Where a track's drive shaft leaves the hull, it needs a bearing and a seal against water and mud. Design their holder; 80 a year.

Measure outward from the inner face of the 4 mm hull wall, on the shaft's axis. The wall has a 48.4 mm hole. Inside it sits a reducer with a 42 mm pilot standing 2 mm out, and M6 threads at ±17 mm fore and aft, ±38 mm up and down. These threads must also hold the reducer against 80 N m.

The bearing is 25 x 42 x 9 mm and the lip seal 30 x 40 x 5. The shaft is 25 mm at the bearing and 30 mm under the seal. A toothed disc turns outside: its face starts at 11 mm and its bore is 52 mm. The hub behind it starts at 21 mm. Allow 700 N of radial load.

Reducer, bearing and seal must share one axis, so one piece holds all three. It is milled from 6061-T6 flat bar, with both seats bored in one set-up, and anodised.

The 42 mm bore is 11 mm deep: the reducer's pilot takes the first 2 mm and the bearing the next 9. It stops at a shoulder, beyond which a 40 mm bore holds the seal. The seal is pressed in from the outer end, where a sharp edge could shave its rim, so the bore opens there with a lead-in chamfer 1 mm long at 20° to the axis. That leaves 6 mm of the 7 mm bore for the 5 mm seal, which is pressed in to 1 mm below the end face and so stays 1 mm clear of the bearing. At 700 N the seat sees 700 / (42 × 9) = 1.9 MPa.

The reducer's pilot centres the piece. Its round boss is 48 mm across, which leaves 0.2 mm all round in the wall's hole and 2 mm to the disc's bore. At 18 mm long it ends 3 mm short of the hub.

The flange is 6 mm thick, 62 x 120 mm, and clears the turning disc by 1 mm. Screw heads must not stand out there, so the four M6 holes are countersunk. The screws run through the wall into the reducer, each taking 80 / (4 × 0.0416) = 480 N. The flange and the screws are set in sealant, or water would pass the lip seal by way of the wall's holes.

The part in CadQuery (millimetres):

```python
"""Bearing housing."""

import cadquery as cq

CLEAR = {3: 3.4, 4: 4.5, 5: 5.5, 6: 6.6, 8: 9.0, 10: 11.0}
SINK = 2.24  # ISO 10642: head diameter over thread diameter
HULL_T = 4
PLATE_T = 6
SHAFT_BEARING = (25, 42, 9)
HOUSING_PLATE, HOUSING_BOSS, HOUSING_L, PILOT_L, SHAFT_SEAL = (62, 120), 48, 18, 2, (30, 40, 5)
SEAL_LEAD_IN = (1, 0.364)  # length and depth of the chamfer that the seal enters by, 20 degrees to the axis
REDUCER_BOLTS = [(u, v) for u in (-17, 17) for v in (-38, 38)]

_, seat, width = SHAFT_BEARING
mouth = SHAFT_SEAL[1] / 2 + SEAL_LEAD_IN[1]

plate = (
    cq.Workplane("XY", origin=(0, 0, HULL_T))
    .rect(*HOUSING_PLATE)
    .extrude(PLATE_T)
    .edges("|Z")
    .fillet(10)
)

bore = (
    cq.Workplane("XZ")
    .polyline([
        (0, 0),
        (seat / 2 + 0.5, 0),
        (seat / 2, 0.5),
        (seat / 2, PILOT_L + width),
        (SHAFT_SEAL[1] / 2, PILOT_L + width),
        (SHAFT_SEAL[1] / 2, HOUSING_L - SEAL_LEAD_IN[0]),
        (mouth, HOUSING_L),
        (0, HOUSING_L),
    ])
    .close()
    .revolve(360, (0, 0, 0), (0, 1, 0))
)

housing = (
    cq.Workplane("XY")
    .circle(HOUSING_BOSS / 2)
    .extrude(HOUSING_L)
    .union(plate)
    .cut(bore)
    .copyWorkplane(cq.Workplane("XY", origin=(0, 0, HULL_T + PLATE_T)))
    .pushPoints(REDUCER_BOLTS)
    .cskHole(CLEAR[6], SINK * 6, 90)
)

result = housing
```
